- Closes the back of a gearbox on a robot's wrist, against rain and dirt.
- Datum: the gripper's roll axis on the box's rear face; coordinates are to the right and up, in mm.
- The box's outline, with corners of 4 mm radius: (-58, -20), (-58, 22), (-30, 29), (29, 29), (29, -22), (22, -58), (-20, -58).
- M3 threads in the box: (-54, 16), (-54, -16), (-16, -54), (16, -54), (24, 24), (-26, 22).
- On the axis a turning screw with two M8 nuts, 15 mm across their corners, stands 8.5 mm out of the rear face.
- It carries no load except knocks. The wrist works close to the ground, so it should stand out as little as possible.
- 20 a year.

Only the screw's tail stands out of the box, so only the middle of this cover needs depth. A flat 3 mm plate follows the box's outline, and a round boss of 24 mm diameter rises 9 mm from it over the nuts.

Inside, the boss is 20 mm wide, which leaves 2.5 mm round the nuts' corners. Its floor lies 10 mm behind the box's face, 1.5 mm clear of the turning tail. With 2 mm of wall the whole cover stands out 12 mm at the boss and 3 mm elsewhere.

I mill plate and boss from one piece of 6061, from both faces. A bent or welded cup would add a seam that could leak, and 20 a year do not justify a pressing tool. Six 3.4 mm holes take the M3 screws. The plate is set in sealant all round the box's face, inside the screws too, because two bare milled faces would let rain in between them.

The part in build123d (millimetres):

```python
"""Roll cover: x to the right, y down, z forward from the plate's outer face; the box's rear face lies at z = 3."""

import math
from build123d import *

CLEARANCE = {2: 2.4, 2.5: 2.9, 3: 3.4, 4: 4.5, 5: 5.5, 6: 6.6, 8: 9, 12: 12.5}
ROLL_COVER_T = 3
ROLL_COVER_BOSS = (24, 9, 2)  # over the grip screw's nuts: diameter, height, wall
ROLL_BOX = ((-58, -20), (-58, 22), (-30, 29), (29, 29), (29, -22), (22, -58), (-20, -58))  # about the roll axis
ROLL_COVER_SCREWS = ((-54, 16), (-54, -16), (-16, -54), (16, -54), (24, 24), (-26, 22))
Z = Vector(0, 0, 1)


def sin(degrees):
    return math.sin(math.radians(degrees))


def cos(degrees):
    return math.cos(math.radians(degrees))


CUT = Mode.SUBTRACT


def outline(points, z=0, r=0):
    """A flat shape through (x, y) or (x, y, corner radius)."""
    corners, edges = [], []
    for before, p, after in zip((points[-1], *points), points, (*points[1:], points[0])):
        here, radius = Vector(p[0], p[1], z), p[2] if len(p) > 2 else r
        a, b = ((Vector(q[0], q[1], z) - here).normalized() for q in (before, after))
        half = a.get_angle(b) / 2
        reach = radius * cos(half) / sin(half)
        corners.append((here + a * reach, here + (a + b).normalized() * (radius / sin(half) - radius) if radius else None, here + b * reach))
    for (start, middle, end), following in zip(corners, (*corners[1:], corners[0])):
        if middle is not None:
            edges.append(Edge.make_three_point_arc(start, middle, end))
        if (end - following[0]).length > 1e-6:
            edges.append(Edge.make_line(end, following[0]))
    face = Face(Wire(edges))
    return face if face.normal_at().Z > 0 else -face


def slab(points, z0, z1, r=0, mode=Mode.ADD):
    extrude(outline(points, z0, r), z1 - z0, dir=Z, mode=mode)


def rod(d, z0, z1, places=((0, 0),), mode=Mode.ADD):
    """Round features along the z of each place."""
    with Locations(*places), Locations((0, 0, (z0 + z1) / 2)):
        Cylinder(d / 2, abs(z1 - z0), mode=mode)


def bore(d, z0, z1, places=((0, 0),)):
    rod(d, z0, z1, places, CUT)


def upright(points):
    """(to the right, up) about the roll axis, as x and y of this program, whose y points down."""
    return [(x, -y) for x, y in points]


d, high, wall = ROLL_COVER_BOSS
with BuildPart() as cover:
    slab(upright(ROLL_BOX), 0, ROLL_COVER_T, 4)
    rod(d, -high, 0)
    bore(d - 2 * wall, wall - high, ROLL_COVER_T)
    bore(CLEARANCE[3], 0, ROLL_COVER_T, upright(ROLL_COVER_SCREWS))

result = cover.part
```
